When it isn't in the water, our 500 kg sonar vehicle stands on a steel deck and gets dragged about on it. Give it something to stand and slide on along each edge of its belly. Two a year.

The belly is flat and 3000 mm long, made of three plastic plates of 1000 mm, 8 mm thick. Sensor faces lie flush with its underside. They must stay at least 10 mm off the deck, even when the part is worn out.

M6 nuts sit above the plates, in a row 149 mm from the centreline and 19 mm inside the belly's edge. In each plate they are 150 and 450 mm either side of its middle. Nothing may stick out past the edge. The deck has weld beads and lashing points that would catch a square end. Under tow, water flows along it.

It slides on steel, wears and sits in seawater, so I choose HDPE: slippery, cheap and without corrosion. Wear strip with a round back is sold by the metre. Sawing and drilling a 3000 mm length is all the work.

The strip is 36 mm wide, which keeps it 1 mm inside the belly's edge, and 14 mm high. The screw heads are sunk 3 mm below the lowest line. When wear reaches them, 11 mm of height is left, so the sensors are still clear, and the heads give a plain sign to replace it.

Twelve countersunk M6 screws hold each strip, one for every nut. That many also keep a long plastic strip from bowing as it warms on deck.

Both ends are sawn to rise 14 mm over 20 mm, so they ride over a weld bead from either direction.

The part in build123d (millimetres):

```python
"""Runner. A round-backed wear strip along each edge of the belly: the vehicle stands and slides on these two, with its sensors clear of the deck.
One strip is drawn about its own middle, with x along it; z = 0 is its lowest line, and the belly's underside lies at z = 14."""

import math
from build123d import *

CLEAR = {3: 3.4, 4: 4.5, 5: 5.5, 6: 6.6, 8: 9, 10: 11, 12: 13.5, 16: 17.5}
SUNK_HEAD = 2.24  # ISO 10642, times the thread size
RAIL_X0 = -1495
RAIL_X1 = 1505
RUNNER_W = 36
RUNNER_H = 14
RUNNER_RAMP = 55
RUNNER_SUNK = 3
BELLY_L = 1000
RUNNER_SCREW_X = (-450, -150, 150, 450)
X = Vector(1, 0, 0)
Z = Vector(0, 0, 1)
SIDES = (-1, 1)  # the strip's two ends


def sin(degrees):
    return math.sin(math.radians(degrees))


def cos(degrees):
    return math.cos(math.radians(degrees))


def tan(degrees):
    return math.tan(math.radians(degrees))


def spot(point, normal=Z, across=None):
    """A place on a face, with z pointing out of it."""
    return Location(Plane(origin=point, x_dir=across, z_dir=normal))


def below(places, depth):
    return [place * Pos(0, 0, -depth) for place in places]


def closed(runs):
    """The face inside runs (start, middle or None, end) that straight lines join."""
    edges = []
    for (start, middle, end), following in zip(runs, [*runs[1:], runs[0]]):
        if middle is not None:
            edges.append(Edge.make_three_point_arc(start, middle, end))
        elif math.dist(start, end) > 1e-6:
            edges.append(Edge.make_line(start, end))
        if math.dist(end, following[0]) > 1e-6:
            edges.append(Edge.make_line(end, following[0]))
    face = Face(Wire(edges))
    return face if face.normal_at().Z > 0 else -face


def dot(a, b):
    return (a, b), None, (a, b)


def outline(points):
    """A polygon; a corner (a, b, radius) is rounded."""
    runs = []
    for before, point, after in zip([points[-1], *points], points, [*points[1:], points[0]]):
        here = Vector(*point[:2])
        if len(point) == 2:
            runs.append(dot(*point))
            continue
        u, v = ((Vector(*other[:2]) - here).normalized() for other in (before, after))
        half, radius = u.get_angle(v) / 2, point[2]
        steps = (u * (radius / tan(half)), (u + v).normalized() * (radius / sin(half) - radius), v * (radius / tan(half)))
        runs.append(tuple(((here + step).X, (here + step).Y) for step in steps))
    return closed(runs)


def spun(profile):
    """The solid of a profile [(radius, z), ...] about z."""
    return Solid.revolve(Plane.XZ * outline(profile), 360, Axis.Z)


def sink(places, profile):
    cutter = spun(profile)
    with Locations(*places):
        add(cutter, mode=Mode.SUBTRACT)


def drill(places, d, depth, sunk=0, blind=False):
    """Plain holes; sunk is the diameter of a 90 degree countersink, and a blind hole ends in the drill's point."""
    r = d / 2
    mouth = [(sunk / 2 + 1, 1), (r, r - sunk / 2)] if sunk else [(r, 1)]
    sink(places, [(0, 1), *mouth, (r, -depth), (0, -depth - blind * r / tan(59))])


RAIL_MIDDLE = (RAIL_X0 + RAIL_X1) / 2
BELLY_X = [RAIL_X0 + (i + 0.5) * BELLY_L for i in range(3)]
RUNNER_SCREWS = [spot((middle + x - RAIL_MIDDLE, 0, RUNNER_SUNK), -Z) for middle in BELLY_X for x in RUNNER_SCREW_X]
RUNNER_SECTION = (-RUNNER_W / 2, RUNNER_H), (0, 0), (RUNNER_W / 2, RUNNER_H)
RUNNER_SINK_D = SUNK_HEAD * 6 + 2 * RUNNER_SUNK

half = (RAIL_X1 - RAIL_X0) / 2
with BuildPart() as runner:
    extrude(Plane.YZ * closed([RUNNER_SECTION]), half, X, both=True)
    for end in SIDES:
        split(bisect_by=Plane((end * half, 0, RUNNER_H), z_dir=(end * cos(RUNNER_RAMP), 0, -sin(RUNNER_RAMP))), keep=Keep.BOTTOM)
    drill(below(RUNNER_SCREWS, -RUNNER_SUNK), CLEAR[6], RUNNER_H + 1, RUNNER_SINK_D)

result = runner.part
```
